Background: a small brushless motor turns a drone's propeller at up to 9,000 rpm. The shaft joins the spinning cap to two ball bearings and centres the propeller.

Datum: the lower face of the lower bearing's inner ring; heights are upward.

- Two bearings, 3 mm bore, inner rings at 0 to 3.8 and 12.7 to 16.5 mm. They must slide on by hand.
- Motor cap: bore 2.97 mm, from 16.8 to 20.9 mm. It must not slip or come off.
- Propeller hub: bore 3.07 mm, from 22 mm up; it comes off in the field. A plate closes it at 31 mm.
- Thrust of 7.5 N and a bearing preload of 5 N both pull the shaft upward. It must stay in, yet come out for repair. There are 4 mm free below the datum.
- Fast pitching of the aircraft bends it with up to 150 N mm at the upper bearing.
- Outdoors, unsealed.
- 16,000 a year.

One ground diameter serves every fit. At 2.99 mm the shaft slides into the 3 mm bearings, presses into the cap's 2.97 mm bore with 0.02 mm of interference, and leaves 0.08 mm in the propeller hub.

Bending gives 150 / (π x 2.99³ / 32) = 57 MPa, which hardened stainless 420 carries easily. The steel also resists damp in an open motor. The blank is turned at both ends, hardened, then ground, because hardening would disturb a finished diameter.

A groove 2.3 mm across and 0.65 mm wide lies just under the lower bearing. A standard 0.6 mm clip in it holds the 12.5 N upward pull and comes off for repair. The groove is outside the bearings, so the bending doesn't reach it.

The shaft is 31.6 mm long. It ends 29.8 mm above the datum, which guides the propeller over 7.5 mm and stays short of the closing plate. Both ends are chamfered to lead the parts on.

The model, in build123d:

```python
"""Motor shaft. z = 0 lies 2.4 mm above the datum, the lower face of the lower bearing's inner ring."""

import math
from build123d import *

SHAFT_D, SHAFT_FOOT, SHAFT_TOP, CLIP_Z = 2.99, -4.2, 27.4, -3  # groove to DIN 6799 2.3


def outline(corners, z=0.0, inset=0.0):
    """A polygon of (x, y, corner radius), moved in by inset."""
    points = [Vector(c[0], c[1], z) for c in corners]
    hand = math.copysign(1, sum(a.cross(b).Z for a, b in zip(points, points[1:] + points[:1])))
    arcs, edges = [], []
    for k, corner in enumerate(corners):
        u, v = (points[k] - points[k - 1]).normalized(), (points[(k + 1) % len(points)] - points[k]).normalized()
        turn, left = math.atan2(u.cross(v).Z, u.dot(v)), Vector(0, 0, 1).cross(u + v).normalized()
        tip = points[k] + left * (hand * inset / math.cos(turn / 2))
        r = max(corner[2] - hand * math.copysign(1, turn) * inset, 0.3) if len(corner) > 2 and corner[2] else 0
        run = r * abs(math.tan(turn / 2))
        arcs.append((tip - u * run, tip + left * math.copysign(r / math.cos(turn / 2) - r, turn), tip + v * run, r))
    for (a, m, b, r), after in zip(arcs, arcs[1:] + arcs[:1]):
        edges += [Edge.make_three_point_arc(a, m, b)] if r else []
        edges += [Edge.make_line(b, after[0])] if (after[0] - b).length > 1e-6 else []
    return Wire(edges)


def half_section(profile):
    """A profile of (radius, z, corner radius) to revolve about z."""
    return Plane.XZ * Face(outline(profile))


SHAFT = ((0, SHAFT_FOOT), (1.3, SHAFT_FOOT), (SHAFT_D / 2, SHAFT_FOOT + 0.2), (SHAFT_D / 2, CLIP_Z - 0.03), (1.15, CLIP_Z - 0.03), (1.15, CLIP_Z + 0.62), (SHAFT_D / 2, CLIP_Z + 0.62),
         (SHAFT_D / 2, SHAFT_TOP - 0.3), (1.2, SHAFT_TOP), (0, SHAFT_TOP))  # ground to 2.984-2.99: even the smallest bearing bore, 2.992, slides on by hand
profile = SHAFT

with BuildPart() as piece:
    revolve(half_section(profile), Axis.Z)

result = piece.part
```
